A swimming robot needs a stand for each of its two front thrusters, so 80 a year. Take the datum on top of the 5 mm chassis plate, midway between the stand's two fixing holes. These are 5.5 mm holes at x = ±39 mm, and the plate has a window between them, 32 mm wide in x and 44 mm long in y.

The thruster's axis runs along y at 93 mm. Its duct is 120 mm across, and its flat foot faces down at 29 mm with two M5 threads at y = ±10 mm. It pushes with 60 N along y, either way, in sea water. The thruster is put on the stand first, and the pair is then set on the plate.

With the thruster in place, its duct hangs over both fixing holes, so no driver gets at them from above. The screws therefore come from under the plate, into clinch nuts pressed in 6.4 mm holes in the stand's feet.

A hat section does the job: two feet, two legs and a flat top at 29 mm, which leaves 4 mm below the duct. It is laser-cut from 3 mm 5052, which bends to a 3 mm inner radius without cracking and stands sea water well once anodised. The legs are 44 mm apart, so a driver can pass through the plate's window to the two foot screws.

The stand is 36 mm wide along the thrust. The thrust tips it with 60 × 93 = 5,580 N mm, which the two screws resist about the feet's edges, 18 mm away: 155 N each, a small load for M5.

CAD program (FreeCAD, mm):

```python
"""Thruster stand."""

import math

import FreeCAD as App
import Part
from FreeCAD import Vector

UP = Vector(0, 0, 1)
SIDES = (-1, 1)
CLEAR = {3: 3.4, 4: 4.5, 5: 5.5, 6: 6.6, 8: 9}
CHASSIS_Z = 40
CHASSIS_T = 5
FLOOR = CHASSIS_Z + CHASSIS_T
FOOT = 64
FOOT_PITCH = 20
FRONT_THRUSTER = (240, 134, 138)
SHEET = 3
BRACKET_W = 40
FOOT_TOE = 10
STAND_HALF = 22
STAND_HOLE = 39


def rounded(*points):
    """A flat outline (x, y); a third number rounds that corner."""
    corners = []
    for k, p in enumerate(points):
        corner = Vector(p[0], p[1], 0)
        if len(p) == 2:
            corners.append((corner,))
            continue
        before, after = points[k - 1], points[(k + 1) % len(points)]
        a = (Vector(before[0], before[1], 0) - corner).normalize()
        b = (Vector(after[0], after[1], 0) - corner).normalize()
        half = a.getAngle(b) / 2
        start = corner + a * (p[2] / math.tan(half))
        end = corner + b * (p[2] / math.tan(half))
        middle = corner + (a + b).normalize() * (p[2] / math.sin(half) - p[2])
        corners.append((start, middle, end))
    edges = []
    for k, corner in enumerate(corners):
        edges.append(Part.LineSegment(corners[k - 1][-1], corner[0]).toShape())
        if len(corner) > 1:
            edges.append(Part.Arc(*corner).toShape())
    return Part.Face(Part.Wire(edges))


def rod(d, z0, z1, at=((0, 0),)):
    return [Part.makeCylinder(d / 2, z1 - z0, Vector(x, y, z0)) for x, y in at]


STAND_FEET = [(a * STAND_HOLE, 0) for a in SIDES]
FOOT_HOLES = [a * FOOT_PITCH / 2 for a in SIDES]


def sheet_section(points, t=SHEET, r=SHEET):
    """The section in XZ of sheet whose one face runs through these corners; the metal lies to the left. Bends have the inner radius r."""
    ways = [(Vector(*b, 0) - Vector(*a, 0)).normalize() for a, b in zip(points, points[1:])]
    near, far = [], []
    for k, p in enumerate(points):
        before, after = ways[max(k - 1, 0)], ways[min(k, len(ways) - 1)]
        turn = round(before.cross(after).z)
        q = Vector(*p, 0) + UP.cross(before + after) * (t / (1 + before.dot(after)))
        near.append((*p, r + t * (turn > 0)) if turn else p)
        far.append((q.x, q.y, r + t * (turn < 0)) if turn else (q.x, q.y))
    return rounded(*near, *reversed(far)).rotated(Vector(0, 0, 0), Vector(1, 0, 0), 90)


def hat_line(half, height, hole):
    return [(-hole - FOOT_TOE, 0), (-half, 0), (-half, height - SHEET), (half, height - SHEET), (half, 0), (hole + FOOT_TOE, 0)]


def make_hat(line, feet):
    """A hat section with a clinch nut's hole in each foot."""
    half_width = BRACKET_W / 2 - 2
    section = sheet_section(line).translated(Vector(0, -half_width, 0))
    hat = section.extrude(Vector(0, 2 * half_width, 0))
    toe = line[-1][0]
    ends = [e for e in hat.Edges
            if abs(abs(e.CenterOfMass.x) - toe) < 1e-3 and abs(e.Length - SHEET) < 1e-3]
    hat = hat.makeFillet(4, ends)
    return hat.cut(rod(6.4, 0, SHEET, feet))


STAND_H = FRONT_THRUSTER[2] - FOOT - FLOOR
STAND_LINE = hat_line(STAND_HALF, STAND_H, STAND_HOLE)

part = make_hat(STAND_LINE, STAND_FEET)
part = part.cut(rod(CLEAR[5], STAND_H - SHEET, STAND_H, [(0, y) for y in FOOT_HOLES]))

result = part
Part.show(result)
```
